A carrier's drive wheel has its gearbox inside, and this part links the gearbox's output flange to the tyre. Datum: the flange's face, counting toward the gearbox. The flange has a 60 mm pilot that stands 6 mm proud and eight M12 threads on radius 47.5. Behind it the gearbox is 166 mm in diameter, with a 204 mm collar from 72 mm on and a fixed wall at 92 mm. The press-on tyre, 240 mm bore and 100 mm wide, must be centred at 32 mm. It carries 10.4 kN, 750 N m at peak and 4 kN sideways at the floor. A worn wheel must come off while the gearbox stays in place. 50 a year, on wet floors.

The tyre has to sit over the gearbox, so the hub is a cup: a web at the outer end and a rim that reaches back 82 mm, 10 mm short of the wall. The rim's bore is 220 mm. That passes the 204 mm collar with 8 mm all round, so the hub slides off over the gearbox, and leaves 10 mm of wall under the tyre.

Everything is round, so it's turned from an S355 blank, with rim and pilot bore cut in one chucking so that the tyre runs true. The rim is 240.24 mm across for the press fit, and tapers over 3 mm at both edges to start the tyre.

The web is 18 mm thick with eight 13.5 mm holes. At peak torque each screw passes 750/(8 x 0.0475) = 2 kN, well within what M12 holds by friction. Zinc plating suits the wet floor.

CAD program (build123d, mm):

```python
"""Wheel hub. The web's outer face lies on z = 0 and the flange's face on z = 18; z points toward the gearbox."""

import math
from functools import cache
from build123d import *

CLEARANCE = {3: 3.4, 4: 4.5, 5: 5.5, 6: 6.6, 8: 9, 10: 11, 12: 13.5, 16: 17.5}  # screw holes
WHEEL_W = 100
RIM_D = 240
RIM_BORE = 220
WEB_T = 18
WHEEL_PILOT = 60
WHEEL_BOLTS = 47.5
TYRE_PRESS = 0.24
X, Y, Z = Vector(1, 0, 0), Vector(0, 1, 0), Vector(0, 0, 1)


def spot(at, z=Z, x=None):
    """A place whose z axis points along z."""
    return Location(Plane(at, x_dir=x or (Y if abs(Vector(z).X) > 0.5 else X), z_dir=z))


def polar(radius, count, start=0.0):
    return [(radius * math.cos(math.radians(start + 360 * i / count)), radius * math.sin(math.radians(start + 360 * i / count))) for i in range(count)]


def half_section(points):
    """The face that is revolved about Z, through (radius, z) points."""
    with BuildSketch(Plane.XZ) as section:
        with BuildLine():
            Polyline(*points, close=True)
        make_face()
    return section.sketch


def bores(places, d, depth):
    """Holes that go in along -z of each place."""
    return [place * Solid.make_cylinder(d / 2, depth, Plane.XY.offset(-depth)) for place in places]


RIM_R = (RIM_D + TYRE_PRESS) / 2
HUB_SECTION = [(WHEEL_PILOT / 2 + 1, 0), (RIM_R - 1, 0), (RIM_R, 3), (RIM_R, WHEEL_W - 3), (RIM_R - 1, WHEEL_W), (RIM_BORE / 2 + 1, WHEEL_W), (RIM_BORE / 2, WHEEL_W - 1),
               (RIM_BORE / 2, WEB_T + 5), (RIM_BORE / 2 - 5, WEB_T), (WHEEL_PILOT / 2 + 1, WEB_T), (WHEEL_PILOT / 2, WEB_T - 1), (WHEEL_PILOT / 2, 1)]


@cache
def make_wheel_hub():
    with BuildPart() as hub:
        revolve(half_section(HUB_SECTION), axis=Axis.Z)
        add(bores([spot((x, y, 0), -Z) for x, y in polar(WHEEL_BOLTS, 8)], CLEARANCE[12], WEB_T), mode=Mode.SUBTRACT)
    return hub.part


result = make_wheel_hub()
```
